A sliding rod locks the tilt of a welding positioner. A spring pushes it home, and the operator pulls it back by a knob. This part passes the spring's force to the rod and limits the pull.

- Datum: the inner face of the wall that the rod passes through, measured inward along the rod.
- The rod is 11.9 mm in diameter and smooth. It is pushed in from outside, through the wall, after this part is in place.
- The spring is 17.5 mm outside and 14.7 mm inside. It stands on the wall and must be 30 mm long with the rod home.
- The pull must end firmly after 8 mm.
- Spring force: 31 N home, 44 N pulled. If a jammed rod comes free suddenly, the stop may see 1 kN.
- The coils must not buckle or rub on the rod.
- A sheet cover lies 10.3 mm from the rod's axis.
- 200 a year, inside a closed, greased housing.

One turned piece can seat the spring, guide it and stop the pull. Its collar is 18 mm across, enough for the 17.5 mm coils, and clears the cover by 1.3 mm. From the collar a 14 mm neck runs 22 mm into the spring, with 0.35 mm round it, so the coils stay straight and off the rod.

The neck's length also sets the stop: 30 − 22 = 8 mm to the wall. Its end ring has about 28 mm² after the chamfer, so a 1 kN blow gives 36 MPa. The stop acts before the coils close.

The rod goes in last, so the joint must be made from the side. A 3 mm hole across the 12 mm long collar takes a spring pin through sleeve and rod.

Stresses are low, so I choose 11SMnPb30, which turns cleanly. The 12 mm bore is reamed and has 0.1 mm of play on the rod, so the rod slides through freely before it is pinned. The piece is blackened.

The model, in build123d:

```python
"""Rod sleeve. Pinned to the rod, it seats the spring; its neck guides the coils and ends the pull on the wall.
z = 0 is the collar's face under the spring, 30 mm inward from the wall's inner face with the rod home; +z points inward."""

from build123d import *

ROD_D = 12
INDEX_PULL = 8
INDEX_SPRING = dict(wire=1.4, outer=17.5, active_coils=6, free_length=50, fitted_length=30)
SLEEVE_D, SLEEVE_L, SLEEVE_NECK_D, SLEEVE_PIN_D = 18, 12, 14, 3
SEAM = 0.3


def outline(corners):
    """A polygon; a corner's third number is its radius."""
    turn = sum(a[0] * b[1] - a[1] * b[0] for a, b in zip(corners, corners[1:] + corners[:1]))
    with BuildSketch() as sketch:
        Polygon(*[c[:2] for c in (corners if turn > 0 else corners[::-1])], align=None)
        for x, y, radius in (c for c in corners if len(c) > 2):
            fillet(sketch.vertices().sort_by_distance((x, y, 0))[0], radius)
    return sketch.sketch


def chamfered(corners):
    """A square-cornered profile; a corner's third number is its chamfer."""
    points = []
    for before, corner, after in zip(corners[-1:] + corners[:-1], corners, corners[1:] + corners[:1]):
        here = Vector(corner[:2])
        ends = [here + (Vector(c[:2]) - here).normalized() * corner[2] for c in (before, after)] if len(corner) > 2 else [here]
        points += [(p.X, p.Y) for p in ends]
    return points


def half_section(corners):
    """Half section of a turned piece, as (radius, z), ready to revolve about z."""
    return Plane.XZ * outline(chamfered(corners))


SLEEVE_NECK_L = INDEX_SPRING["fitted_length"] - INDEX_PULL
SLEEVE_PROFILE = [(ROD_D / 2, -SLEEVE_NECK_L), (SLEEVE_NECK_D / 2, -SLEEVE_NECK_L, SEAM), (SLEEVE_NECK_D / 2, 0), (SLEEVE_D / 2, 0),
                  (SLEEVE_D / 2, SLEEVE_L), (ROD_D / 2, SLEEVE_L)]

with BuildPart() as sleeve:
    revolve(half_section(SLEEVE_PROFILE), Axis.Z)
    with Locations(Plane.XZ * Pos(0, SLEEVE_L / 2)):
        Hole(SLEEVE_PIN_D / 2)

result = sleeve.part
```
